The elbow hub of a robot arm is open underneath, where its reducer's screws and grease nipple are reached, and this lid closes it against wood dust. The opening is 148 mm across inside a 172 mm recess, 5 mm deep, which leaves a flat steel ledge; nothing may stand below the hub's lower face, since the boom swings close beneath it. It carries only its own weight, hanging, comes off for greasing, and is needed 60 times a year.

Everything, screw heads included, has to fit in 5 mm of depth. A 2 mm disc on the ledge leaves 3 mm, and an M4 button head takes 2.2 mm of it.

The disc is 171 mm across, so it drops into the recess with 0.5 mm all round even when both are painted. The ledge is 12 mm wide. Its middle lies on a 160 mm circle, and I put four 4.5 mm holes there, which leaves about 3 mm of sheet outside each one. Four screws hold the thin disc against the ledge all round.

It is DC01 sheet, laser-cut and painted. A pressed rim or a snap fit would need tooling that 60 a year can't carry.

The model, in CadQuery:

```python
"""Hub cover."""

import math
import cadquery as cq


def polar(r, angle):
    return r * math.cos(math.radians(angle)), r * math.sin(math.radians(angle))


def circle_of(pcd, count, start=0, centre=(0, 0)):
    return [(centre[0] + x, centre[1] + y) for x, y in (polar(pcd / 2, start + 360 * k / count) for k in range(count))]


CLEAR = {4: 4.5, 5: 5.5, 6: 6.6, 8: 9, 10: 11, 12: 13.5}
SHEET = 2
HUB_RECESS = 172
HUB_SCREWS = circle_of(160, 4, 45)

cover = (
    cq.Workplane("XY")
    .circle((HUB_RECESS - 1) / 2)
    .extrude(SHEET)
    .pushPoints(HUB_SCREWS)
    .circle(CLEAR[4] / 2)
    .cutThruAll()
)

result = cover
```
